Background: the winding slots of a small motor need insulation between the copper wire and the iron.

Requirements:
- The slot is 80 mm long. Measured from the motor axis along the slot's centreline, it runs from 27.5 to 37.0 mm. It is 10.9 mm wide at the inner end and 18.7 mm at the outer, with 1.2 mm corner radii.
- A 2.6 mm mouth at the inner end opens to the bore. The winding needle passes through it and must not catch.
- The first wires lie 0.33 mm off the slot's sides.
- At each end of the slot stands a plastic plate, 1.2 mm thick, with a window of the same outline. No bare iron edge may show at the joint.
- Windings run from a 68 V supply and reach about 105 °C.
- It goes in from the end of the slot, before winding.
- 160,000 a year.

Film suits a gap of 0.33 mm; a moulded wall that thin and 80 mm long would hardly fill. PET of 0.25 mm with 0.03 mm of play takes 0.28 mm and leaves 0.05 mm to the wire. It is cut flat on a steel-rule die and folded hot, so it springs open against the iron.

The section follows the whole slot, including the inner end, where two lips cover the iron behind the pole tips. The lips stop 2.8 mm apart, 0.1 mm back from each edge of the mouth, so the needle meets iron before it meets film.

The liner is 82 mm long. That leaves a cuff of 1 mm at each end, which stands inside the 1.2 mm plate and covers the joint between plate and iron without rising into the end turns.

The part in CadQuery (millimetres):

```python
"""Slot liner. Folded film that lies on the iron, open toward the bore for the winding needle; its cuffs stand in the insulators."""

from math import cos, radians, tan
import cadquery as cq

SHEET_T, STATOR_SHEETS = 0.46, 174  # the stack is gauged to its length within half a sheet, whatever the count
POLES = 8
POLE_W = 11
SLOT_BACK = 37
SHOE = 27.5
SLOT_CORNER = 1.2
STACK_L = STATOR_SHEETS * SHEET_T
LINER_T, LINER_PLAY, LINER_CUFF, LINER_MOUTH = 0.25, 0.03, 1, 2.8
LINER_L = STACK_L + 2 * LINER_CUFF


def slope(angle):
    return tan(radians(angle))


def slot(length, inset=0.0):
    """The winding slot on the X axis, without its mouth."""
    side = POLE_W / 2 + inset
    edge = lambda x: x * slope(180 / POLES) - side / cos(radians(180 / POLES))
    near, far = SHOE + inset, SLOT_BACK - inset
    return (
        cq.Workplane("XY")
        .polyline([(near, -edge(near)), (far, -edge(far)), (far, edge(far)), (near, edge(near))])
        .close()
        .extrude(length / 2, both=True)
        .edges("|Z")
        .fillet(SLOT_CORNER - inset)
    )


liner = (
    slot(LINER_L, LINER_PLAY)
    .cut(slot(LINER_L, LINER_PLAY + LINER_T))
    .cut(cq.Workplane("XY").box(2, LINER_MOUTH, LINER_L).translate((SHOE, 0, 0)))
)

result = liner
```
